This shelf closes the bottom of a loader coupler. Take the back face of the upright mounting plate as datum, with heights from that plate's foot.

The loader's plate hangs from above, and its foot swings in from behind to rest against the datum, as low as 29 mm up. It must not catch on an edge as it arrives. Two 25 mm locking pins then drop through the shelf, parallel to the datum, 30 mm behind it and 356 mm apart. Side guides have inner faces 587 mm apart. Over the middle 70 mm, a cylinder's eye needs everything beyond 53 mm from the datum. The foot can press down with 17 kN within 20 mm of the datum. Build rate is 2,000 a year, and mud is normal.

The foot arrives from behind, so the shelf falls 15 degrees to the back and meets it as a ramp. It is one flat S355 strip, 587 × 60 × 8 mm, laser cut with its slots. Welded 20 mm up the plate, its top reaches 28 mm, just under the lowest foot.

A pin passes the tilted strip at an angle, so round holes would pinch it. The slots are 28 mm wide and 31 mm long: 31 × cos 15° − 8 × sin 15° leaves 28 mm clear that way too. They are centred 30 mm along the strip, with 14.5 mm of steel on either side.

At the plate, 17 kN × 20 mm over 6,260 mm³ gives 54 MPa.

A relief 90 mm wide and 12 mm deep in the back edge keeps the middle within 49 mm of the datum. Mud can fall out through the slots and off the slope.

The model, in FreeCAD:

```python
"""Coupler ledge, drawn flat: y = 0 is the edge welded to the mounting plate, z = 0 the underside. Fitted, that corner sits 20 mm up the plate and the strip falls 15 degrees to the back."""

import FreeCAD as App
import Part
from FreeCAD import Vector

THICK = 8
POCKET_W = 587
LEDGE_W = 60
PIN_SLOT_W, PIN_SLOT_L, PIN_SLOT_Y, PIN_CENTRES = 28, 31, 30, 356  # the loader's locking pins find 28 clear each way
RELIEF_W, RELIEF_DEPTH, RELIEF_R = 90, 12, 6  # clears the tilt cylinder's eye


def coupler_strip(length, width):
    """A strip across the coupler, relieved at the middle of its back edge."""
    relief = Part.makeBox(
        RELIEF_W, 2 * RELIEF_DEPTH, THICK, Vector(-RELIEF_W / 2, width - RELIEF_DEPTH, 0)
    )
    upright = [e for e in relief.Edges if e.BoundBox.ZLength > THICK / 2]
    relief = relief.makeFillet(RELIEF_R, upright)
    return Part.makeBox(length, width, THICK, Vector(-length / 2, 0, 0)).cut(relief)


def pin_slot(x, y):
    r = PIN_SLOT_W / 2
    h = (PIN_SLOT_L - PIN_SLOT_W) / 2
    a = Vector(x + r, y - h, 0)
    b = Vector(x + r, y + h, 0)
    c = Vector(x - r, y + h, 0)
    d = Vector(x - r, y - h, 0)
    outline = Part.Wire([
        Part.LineSegment(a, b).toShape(),
        Part.Arc(b, Vector(x, y + h + r, 0), c).toShape(),
        Part.LineSegment(c, d).toShape(),
        Part.Arc(d, Vector(x, y - h - r, 0), a).toShape(),
    ])
    return Part.Face(outline).extrude(Vector(0, 0, THICK))


ledge = coupler_strip(POCKET_W, LEDGE_W)
for x in (-PIN_CENTRES / 2, PIN_CENTRES / 2):
    ledge = ledge.cut(pin_slot(x, PIN_SLOT_Y))

result = ledge
Part.show(result)
```
